Inside an atmospheric dispersion corrector two aluminium cells, each 39.92 mm across with a 30 mm opening for the light, turn face to face in a 40 mm bore. An observer moves one while the other has to stay where it is, so something must part them. The space between shoulder and retaining disc leaves 0.65 mm for it when the cells are pushed fully apart, and 0.05 to 0.15 mm of that should remain as end play once the cells' coats have taken about 0.05 mm. It must never reach into the light, even when it lies off centre. The cells' rims are greased, the load is little more than their own weight, and temperatures run from -20 to 40 C. One goes in each of 1,500 units a year.

A plain ring of polyester film does it: smooth, stiff enough to stay flat, and stamped from stock sheet with a simple steel-rule die. At 0.5 mm thick it leaves 0.15 mm in the space, or about 0.1 mm after coating. Film 0.05 mm thinner or thicker can correct the end play at assembly.

The outside is 39.5 mm, so it lies loose in the 40 mm bore and can shift by 0.25 mm. The hole is 31 mm: shifted that far, its edge is still 15.25 mm from the axis, outside the 15 mm radius of the light. It isn't fixed to either cell, so it can slip on both faces.

CAD program (FreeCAD, mm):

```python
"""Slip washer."""

import FreeCAD as App
import Part
from FreeCAD import Vector

SLIP_D, SLIP_BORE, SLIP_T = 39.5, 31, 0.5  # film 0.05 thinner or thicker sets the end play

disc = Part.makeCylinder(SLIP_D / 2, SLIP_T)
bore = Part.makeCylinder(SLIP_BORE / 2, SLIP_T + 2, Vector(0, 0, -1))

result = disc.cut(bore)
Part.show(result)
```
